The wheeled trucks of a gantry are aluminium box tubes, 100 × 150 outside with 5 mm walls, and each needs its front end closed. The closure also meets the table's end buffer. That is 40 mm across, centred 29 above the tube's underside and up to 26 off its middle, and presses with about 2,300 N. Inside the tube, at half height and 32 either side of the middle, two rods end 4 mm behind the tube's mouth with M5 threads. They can pull the closure on. A beam above and a plate below leave exactly 150 of height. 80 are needed a year, for dusty rooms.

The closure is a 6 mm plate with a 3 mm spigot, milled in one piece from aluminium. The spigot fits the tube with 0.2 on each side and locates the plate without pins. The outline is 149.6 high, so the plate can't hold the beam or the lower plate off the tube.

Two M5 screws reach the rods through 5.5 holes. The spigot stops 1 short of the rods' ends, so tightening pulls the plate hard against the tube's rim.

Where the buffer lands, plate and spigot together are 9 thick. Even a strip only 40 wide across the 90 mm opening sees 2,300 × (90/4 − 40/8) = 40 N m, about 75 MPa. That is well below what 6061-T6 stands.

The model, in build123d:

```python
"""Truck plate."""

from functools import cache
from build123d import *

UP = (0, 0, 1)
CLEARANCE = {3: 3.4, 4: 4.5, 5: 5.5, 6: 6.6, 8: 9}
TRUCK_TUBE = (100, 150, 5, 1)
TRUCK_W, TRUCK_H, TRUCK_WALL, _ = TRUCK_TUBE
END_PLATE_T = 6
END_SPIGOT = 3
TIE_X = 32
HANGING = (Align.CENTER, Align.CENTER, Align.MAX)


def facing(way, *points):
    """Places at the points, with their z axis out of the face."""
    return [Location(Plane(point, z_dir=way)) for point in points]


def bore(places, d, depth):
    with Locations(*places):
        Cylinder(d / 2, depth, align=HANGING, mode=Mode.SUBTRACT)


TIE_SCREWS = facing(UP, (-TIE_X, 0, END_PLATE_T), (TIE_X, 0, END_PLATE_T))


@cache
def make_truck_plate():
    """Its spigot enters the tube; the two rods inside draw the plate on.
    Origin in the middle of the tube's mouth, 75 above its underside; y up, z out of the tube."""
    with BuildPart() as p:
        with BuildSketch():
            RectangleRounded(TRUCK_W, TRUCK_H - 0.4, 1.5)
        extrude(amount=END_PLATE_T)
        with BuildSketch():
            RectangleRounded(TRUCK_W - 2 * TRUCK_WALL - 0.4, TRUCK_H - 2 * TRUCK_WALL - 0.4, 4)
        extrude(amount=-END_SPIGOT)
        bore(TIE_SCREWS, CLEARANCE[5], END_PLATE_T + END_SPIGOT)
    return p.part


result = make_truck_plate()
```
